This shaft carries the spinning bell and propeller of a drone motor that hangs under its arm.

- Datum: the lower face of the lower bearing; heights are upward, in mm.
- Two 8 x 16 x 5 ball bearings stand at 0 to 5 and 14.5 to 19.5. Their inner rings are 10.6 across.
- The bell is aluminium, with a 7.98 bore from -10 to -2.5. The propeller's first plate lies under it, 2 thick, with an 8.2 hole.
- A standard 8 mm shaft circlip above the upper bearing keeps the rotor from dropping at rest.
- The space above ends at 22, level with the motor's mounting face.
- Lift pushes the bell up with at most 47 N, which may act 25 off the axis in fast flight. Torque goes from bell to propeller directly.
- Up to 4,500 rpm, in damp air. 4,000 a year.

Lift should reach the bearing without relying on a press fit. A 10 mm shoulder, 2.5 mm thick, therefore lies between bell and lower bearing: the bell pushes on one face, and the other bears on the inner ring, which is 10.6 mm across.

Below the shoulder the shaft is 8.01 mm and presses into the bell with 0.03 mm of interference. It goes on 1.8 mm into the propeller's plate and centres it to about 0.1 mm. Above, the journal is ground to 7.98 mm. It slides into both bearings, so no pressing force passes through their balls, and retaining compound holds it.

The off-centre lift bends the journal with 47 x 25 = 1,175 N·mm, only about 24 MPa. Wear and rust matter more, so I take 420 stainless, turned with grinding stock, hardened and ground. A grinding wheel can't leave a sharp corner: a radius of 0.3 mm would hold the bell's sharp-edged bore up to 0.3 mm off the shoulder, and the lift would hang on the press fit after all. Each ground diameter therefore has a relief groove against the shoulder, 0.5 mm wide and 0.2 mm deep; the bending stress there stays under 30 MPa. The circlip's groove, 7.6 mm across and 0.9 mm wide, starts at the upper bearing's top face. The shaft is 33.4 mm long.

CAD program (CadQuery, mm):

```python
"""Motor shaft. Z points up; the brief's datum, the lower face of the lower bearing, lies at z = -48."""

import cadquery as cq

SEAT_FLOOR = -26
SHAFT_D = 8
BEARING_W = 5
BEARING_Z, JOURNAL_D = (-33.5, -48), SHAFT_D - 0.02  # the journal slides into the 688 bearings, which no press then loads through their balls
BELL_FLOOR = -50.5
HUB_Z = -58
HUB_PLATE_T = 2
RELIEF_W, RELIEF_DEEP = 0.5, 0.2  # the grinding wheel runs out here, so that bell and bearing lie flat on the shoulder


def turned(profile):
    """Revolves (radius, station) points about the Z axis."""
    return cq.Workplane("XZ").polyline(profile).close().revolve(360, (0, 0), (0, 1))


POST_END = BEARING_Z[1]
CLIP_Z, CLIP_GROOVE = BEARING_Z[0] + BEARING_W, (7.6, 0.9)
SHAFT_TOP, SHAFT_LOW = SEAT_FLOOR - 0.4, HUB_Z - HUB_PLATE_T + 0.2
SHAFT_OUTSIDE = [(SHAFT_D / 2 - 0.5, SHAFT_LOW), (SHAFT_D / 2 + 0.005, SHAFT_LOW + 0.5), (SHAFT_D / 2 + 0.005, BELL_FLOOR - RELIEF_W), (SHAFT_D / 2 + 0.005 - RELIEF_DEEP, BELL_FLOOR - RELIEF_W), (SHAFT_D / 2 + 0.005 - RELIEF_DEEP, BELL_FLOOR), (5, BELL_FLOOR),
                 (5, POST_END), (JOURNAL_D / 2 - RELIEF_DEEP, POST_END), (JOURNAL_D / 2 - RELIEF_DEEP, POST_END + RELIEF_W), (JOURNAL_D / 2, POST_END + RELIEF_W), (JOURNAL_D / 2, SHAFT_TOP - 0.3), (JOURNAL_D / 2 - 0.3, SHAFT_TOP)]

shaft = turned([(0, SHAFT_LOW), *SHAFT_OUTSIDE, (0, SHAFT_TOP)])
clip_groove = turned([(CLIP_GROOVE[0] / 2, CLIP_Z), (5, CLIP_Z), (5, CLIP_Z + CLIP_GROOVE[1]), (CLIP_GROOVE[0] / 2, CLIP_Z + CLIP_GROOVE[1])])

result = shaft.cut(clip_groove)
```
